Inside a closed camera housing, the camera must sit on the window's axis and come out forward for service. Datum: the line of sight, z forward from the housing's middle, y up, mm.

- Housing: 240 long (z ±120), flat inner floor at y −68.5. Screw ribs along both lower corners leave 62 of width.
- Two M4 screws come up through the floor at z ±109. Nobody can reach in to hold a nut.
- Camera: base at y −30, M3 threads at x ±14, z 15 and 60. Up to 1 kg with a heavy lens.
- A lead drops from the camera's level through a 16 mm grommet at z −40, runs forward below the camera and leaves through the floor at z 38.
- Rough roads: up to 5 g, so 50 N.
- Dry inside.
- Two per robot, 240 a year.

The camera must stand 38.5 mm above the floor, with leads passing below. A strip folded to a hat does both in one piece: 2 mm 5052-H32, laser cut, with four bends and no welds.

It is 44 mm wide, so it slides between the ribs with 9 mm free on each side. The top lies at y −30 and spans 186 mm. The feet reach to 1 mm from each end of the housing and carry pressed-in M4 nuts at z ±109, so the screws bite without a hand inside.

Taken as a simple beam with 50 N between the camera's screws, the top sees 50 × 130 × 56/186 = 1,960 N·mm. On 44 × 2²/6 = 29 mm³ that is 67 MPa, about a third of yield.

The 16 mm grommet hole lies at z −40, behind the camera's screws, where the bending is less than half of that.

The part in build123d (millimetres):

```python
"""Camera sled."""

import math
from collections import namedtuple
from build123d import *

SIDES = (1, -1)
AFT = (0, 1, 0)
SKIN = 2
WELD_GAP = 0.1
PITCH = {2: 0.4, 2.5: 0.45, 3: 0.5, 4: 0.7, 5: 0.8, 6: 1, 8: 1.25, 10: 1.5, 12: 1.75, 16: 2}
CLEAR = {2: 2.4, 3: 3.4, 4: 4.5, 5: 5.5, 6: 6.6}
CLINCH = {3: (4.2, 6.3, 1.5), 4: (5.4, 7.9, 2), 5: (6.4, 8.7, 2), 6: (8.7, 11, 4)}  # hole, body, height
TUBE_LOW = 71
TUBE_HALF = 120
TUBE_WALL = 2.5
SLED_BOLT_Z = 109
SLED_Y = -30
SLED_W = 44
SLED_Z = 93
SLED_LEAD_Z = -40
GROMMET_D = 16
CAMERA_BOLTS = [(x, z) for x in (-14, 14) for z in (15, 60)]


def polygon(points):
    return Face(Wire.make_polygon([Vector(p) for p in points]))


def disc(diameter):
    return Face(Wire.make_circle(diameter / 2))


def half_section(*points, edge=0.5):
    """The sketch of a turned piece from its corners (diameter, z), outside upward first. Square outer corners are chamfered."""
    rim, out = [Vector(d / 2, 0, z) for d, z in points], []
    for a, b, c in zip(rim[-1:] + rim, rim, rim[1:] + rim[:1]):
        come, go = (b - a).normalized(), (c - b).normalized()
        broken = edge and b.X > 0 and come.cross(go).Y < -0.95 and min((b - a).length, (c - b).length) > 1.5
        out += [b - come * edge, b + go * edge] if broken else [b]
    return polygon(out)


def drill_depth(bore):
    """How deep the drill's full diameter goes."""
    return bore.depth + (2.5 * PITCH[bore.d] if bore.blind and bore.kind == "tap" else 0)


def pilot(bore):
    """The drill that comes first."""
    return round(bore.d - {"tap": PITCH.get(bore.d, 1), "ream": 0.2}.get(bore.kind, 0), 2)


def hole(bore):
    """The room of a hole that enters at the origin and runs along -z."""
    mouth = [(bore.head, 0), (bore.d, (bore.d - bore.head) / 2)] if bore.head else [(bore.d, 0)]
    core, deep = pilot(bore), drill_depth(bore)
    end = [(core, -bore.depth), (core, -deep)] * (deep > bore.depth) + [(0, -deep - 0.3 * core)] if bore.blind else [(0, -bore.depth)]
    return Solid.revolve(half_section((0, 0), *mouth, (bore.d, -bore.depth), *end, edge=0), 360, Axis.Z)


def holes(table):
    return [hole(bore).moved(at) for bore, places in table for at in places]


def clipped(corners, normal, limit):
    """The part of a polygon that lies behind a plane."""
    kept = []
    for a, b in zip(corners, corners[1:] + corners[:1]):
        over_a, over_b = normal.dot(a) - limit, normal.dot(b) - limit
        if over_a < 1e-6:
            kept.append(a)
        if min(over_a, over_b) < -1e-6 and max(over_a, over_b) > 1e-6:
            kept.append(a + (b - a) * (over_a / (over_a - over_b)))
    return kept


class Facet:
    """One flat of a blank: its outer face as drawn to the sharp corners, and what bends and seams leave of it."""

    def __init__(self, corners, out=None):
        corners = [Vector(p) for p in corners]
        normal = sum((a.cross(b) for a, b in zip(corners, corners[1:] + corners[:1])), Vector()).normalized()
        way = -1 if out and normal.dot(Vector(out)) < 0 else 1
        self.drawn, self.normal, self.cuts = corners[::way], normal * way, []
        self.corners = list(self.drawn)
        across = Vector(0, 1, 0) if abs(normal.X) > 0.7 else Vector(1, 0, 0)
        self.plane = Plane(origin=corners[0], x_dir=across - self.normal * across.dot(self.normal), z_dir=self.normal)

    def edge_with(self, other):
        """The edge that this facet shares with another, or None."""
        for a, b in zip(self.drawn, self.drawn[1:] + self.drawn[:1]):
            along = (b - a).normalized()
            shared = [(p - a).dot(along) for p in other.drawn if (p - a).cross(along).length < 1e-4]
            if len(shared) > 1 and min(max(shared), (b - a).length) - max(min(shared), 0) > 0.5:
                return a, along

    def set_back(self, edge, distance):
        out = edge[1].cross(self.normal)
        self.corners = clipped(self.corners, out, out.dot(edge[0]) - distance)

    def face(self):
        outline = polygon(self.corners)
        return outline.cut(*self.cuts).face() if self.cuts else outline


Fold = namedtuple("Fold", "parent child start along angle setback")


class Blank:
    """A piece of sheet, bent at an inner radius of its thickness. The metal lies behind the facets' outer faces."""

    def __init__(self, thickness, corners, out=None):
        self.t, self.facets, self.folds = thickness, [Facet(corners, out)], []

    def flange(self, corners):
        child = Facet(corners)
        parent = next(f for f in self.facets if f.edge_with(child))
        start, along = parent.edge_with(child)
        if child.edge_with(parent)[1].dot(along) > 0:
            child = Facet(corners[::-1])
        inward = along.cross(child.normal)
        angle = math.degrees(math.atan2(inward.dot(parent.normal), inward.dot(along.cross(parent.normal))))
        setback = self.t * (2 if angle < 0 else 1) * math.tan(math.radians(abs(angle)) / 2)
        parent.set_back((start, along), setback)
        child.set_back((start, -along), setback)
        self.facets.append(child)
        self.folds.append(Fold(parent, child, start, along, angle, setback))

    def stop(self, point, normal, only=None):
        """Keeps the whole thickness behind a plane."""
        normal = Vector(normal).normalized()
        for facet in only or self.facets:
            facet.corners = clipped(facet.corners, normal, normal.dot(Vector(point)) + min(0, self.t * normal.dot(facet.normal)))

    def butt(self, thickness, neighbours, only=None):
        """Cuts the edges back to butt against these facets of another sheet, for a corner weld."""
        for facet in only or self.facets:
            for other in neighbours:
                if edge := facet.edge_with(other):
                    turn = math.acos(facet.normal.dot(other.normal))
                    lap = thickness * math.sin(turn) if turn < math.pi / 2 else (thickness - self.t * math.cos(turn)) / math.sin(turn)
                    facet.set_back(edge, lap + WELD_GAP)

    def close(self, other):
        """Fits this sheet into the open end of another, clear of the other's bends."""
        self.butt(other.t, other.facets)
        for fold in other.folds:
            half, out = math.radians(fold.angle) / 2, (fold.parent.normal + fold.child.normal).normalized()
            if fold.angle < -30:
                near = [f for f in self.facets if f.edge_with(fold.parent) and f.edge_with(fold.child)]
                if near:
                    self.stop(fold.start - out * (other.t * (2 / math.cos(half) - math.cos(half)) + WELD_GAP), out, near)

    def cut(self, outline, *points):
        """Cuts an outline, or a hole of that diameter, at each point."""
        for point in map(Vector, points):
            facet = min(self.facets, key=lambda f: abs(f.normal.dot(point - f.drawn[0])) + polygon(f.drawn).distance_to(point) / 10)
            foot = point - facet.normal * facet.normal.dot(point - facet.drawn[0])
            shape = outline if isinstance(outline, Face) else disc(outline)
            facet.cuts.append(shape.moved(Location(Plane(origin=foot, x_dir=facet.plane.x_dir, z_dir=facet.normal))))

    def span(self, fold):
        """The two ends of a bend, where it leaves the parent's flat."""
        reach = []
        for facet, way in ((fold.parent, -1), (fold.child, 1)):
            inward = fold.along.cross(facet.normal) * way
            reach.append([(p - fold.start).dot(fold.along) for p in facet.corners if abs((p - fold.start).dot(inward) - fold.setback) < 1e-4])
        root = fold.start - fold.along.cross(fold.parent.normal) * fold.setback
        return root + fold.along * max(map(min, reach)), root + fold.along * min(map(max, reach))


def band(thickness, line, x0, x1, out, swap=False):
    """A strip bent along a line of (y, z) corners, from x0 to x1; with swap the line is (x, z) and the strip runs in y."""
    point = (lambda w, u, z: (u, w, z)) if swap else (lambda w, u, z: (w, u, z))
    flats = [[point(x0, *a), point(x1, *a), point(x1, *b), point(x0, *b)] for a, b in zip(line, line[1:])]
    middle = (len(flats) - 1) // 2
    blank = Blank(thickness, flats[middle], out)
    for flat in flats[:middle][::-1] + flats[middle + 1:]:
        blank.flange(flat)
    return blank


SLED_FOOT = TUBE_WALL - TUBE_LOW + SKIN


def sled_blank():
    """Stands on the tube's floor and holds the camera on the window's axis"""
    line = [(SLED_FOOT, 1 - TUBE_HALF), (SLED_FOOT, -SLED_Z), (SLED_Y, -SLED_Z), (SLED_Y, SLED_Z), (SLED_FOOT, SLED_Z), (SLED_FOOT, TUBE_HALF - 1)]
    blank = band(SKIN, line, -SLED_W / 2, SLED_W / 2, AFT)
    blank.cut(CLINCH[4][0], *[(0, SLED_FOOT, s * SLED_BOLT_Z) for s in SIDES])
    blank.cut(CLEAR[3], *[(x, SLED_Y, z) for x, z in CAMERA_BOLTS])
    blank.cut(GROMMET_D, (0, SLED_Y, SLED_LEAD_Z))
    return blank


def along(places, *heights):
    return [at * Pos(0, 0, z) for at in places for z in heights]


blank = sled_blank()
bores = ()

with BuildPart() as part:
    for facet in blank.facets:
        extrude(facet.face(), amount=blank.t, dir=-facet.normal)
    for fold in blank.folds:
        (a, b), depth = blank.span(fold), fold.parent.normal * blank.t
        axis = Axis(a + depth, -fold.along) if fold.angle > 0 else Axis(a - depth * 2, fold.along)
        add(Solid.revolve(polygon([a, b, b - depth, a - depth]), abs(fold.angle), axis))
    if bores:
        add(holes(bores), mode=Mode.SUBTRACT)

result = part.part
```
